Design the upper half of a lit globe's ball. It carries a printed PVC map film and must let lamplight through evenly.

All sizes are from the ball's centre, north up. The film's outside radius is 160 mm and it is 0.25 mm thick. It stops 0.5 mm above the equator and has an 8 mm hole at the pole.

The lower half ends in a lip, to be cemented to yours. Its outside tapers from a radius of 159.35 mm at the equator to 158.95 mm at 2.2 mm up. One notch in it, 4.9 mm wide at the equator and opening upward with 60 degree flanks, sets the two maps in line. On the same side, a 3 mm wide notch in the edge of the film's polar hole keys the map in the mould. A tape 4.5 mm wide, centred on the equator, covers the finished joint.

At the pole a plain 4.5 mm pin enters from above, down to 143 mm, and the ball turns on it. A loose collar round the pin, 9.1 mm inside, comes down to 160.5 mm.

The pin may press sideways with 21 N. Nothing may cast a shadow near the equator. We need 30,000 a year.

The film decides the material: translucent SAN bonds to PVC, so I injection mould the shell straight behind the map. The wall is an even 1.2 mm. Melt enters at the pole and runs 250 mm to the rim, about 208 wall thicknesses, which rules out a much thinner wall. The gate's place is then cut out for the pin.

The polar hub is 8 mm across, to fill the film's hole, and 5 mm long. Its 4.8 mm bore gives the pin 0.3 mm of play. At 21 N the pressure is 21 / (4.5 x 5) = 0.9 MPa. The hub stands 0.2 mm proud of the map and still clears the collar.

At the rim, a flange would show as a dark band. Instead the inside is cut to a taper that laps over the lower lip with 0.05 mm for cement, all within the wall. One lug, 4.7 mm wide at its tip, enters the notch, and its sloping flanks guide it home.

CAD program (CadQuery, mm):

```python
"""North shell."""

import math
import cadquery as cq

DRAFT = 0.5  # degrees, on the bore
SLOPE = math.tan(math.radians(DRAFT))
BALL_R = 160
FILM_T = 0.25
SHELL_T = 1.2
SHELL_R = BALL_R - FILM_T
INNER_R = SHELL_R - SHELL_T
LAP_H, LAP_LAND, GLUE_GAP = 2.2, 0.4, 0.05  # tapered lap within the wall, which centres the halves and lies under the tape
LAP_KEY_W, LAP_KEY_PLAY, LAP_KEY_FLANK = 10, 0.1, 60  # a lug in a notch of the lap brings the two maps in line
HUB_D, HUB_H, HUB_BORE = 8, 5, 4.8  # north bearing
HUB_TOP = BALL_R + 0.2
GATE_WEB = 2  # closes each pole in the mould and is cut out after


def dome(radius):
    """Solid half ball, north of the equator."""
    return cq.Workplane("XY").sphere(radius, angle1=0)


def lap(gap=0, play=0):
    """The cone on which the halves meet, less the key. The north half has a gap for cement, and play at the key."""
    cone = cq.Solid.makeCone(SHELL_R - LAP_LAND + gap, INNER_R + LAP_LAND + gap, LAP_H + gap)
    key_h = 2 * LAP_H
    top = LAP_KEY_W / 2 - play
    bottom = top - key_h / math.tan(math.radians(LAP_KEY_FLANK))
    key = (
        cq.Workplane("XZ")
        .polyline([(-bottom, 0), (bottom, 0), (top, key_h), (-top, key_h)])
        .close()
        .extrude(-BALL_R)
    )
    return cq.Workplane(obj=cone).cut(key)


opened = True

shell = dome(SHELL_R).cut(dome(INNER_R)).cut(lap(GLUE_GAP, LAP_KEY_PLAY))

shell = (
    shell
    .union(cq.Workplane("XY", origin=(0, 0, HUB_TOP)).circle(HUB_D / 2).extrude(-SHELL_T))
    .union(cq.Workplane(obj=cq.Solid.makeCone(
        HUB_D / 2 - 0.1, HUB_D / 2, HUB_H, cq.Vector(0, 0, HUB_TOP - HUB_H)
    )))
)
# the round edge where the hub meets the inside of the ball
shell = shell.edges(cq.selectors.NearestToPointSelector((0, 0, INNER_R))).fillet(SHELL_T / 2)

bore_top = HUB_TOP - (0 if opened else GATE_WEB)
bore = cq.Solid.makeCone(
    HUB_BORE / 2 + SLOPE * HUB_H, HUB_BORE / 2, HUB_H, cq.Vector(0, 0, bore_top - HUB_H)
)
result = shell.cut(cq.Workplane(obj=bore))
```
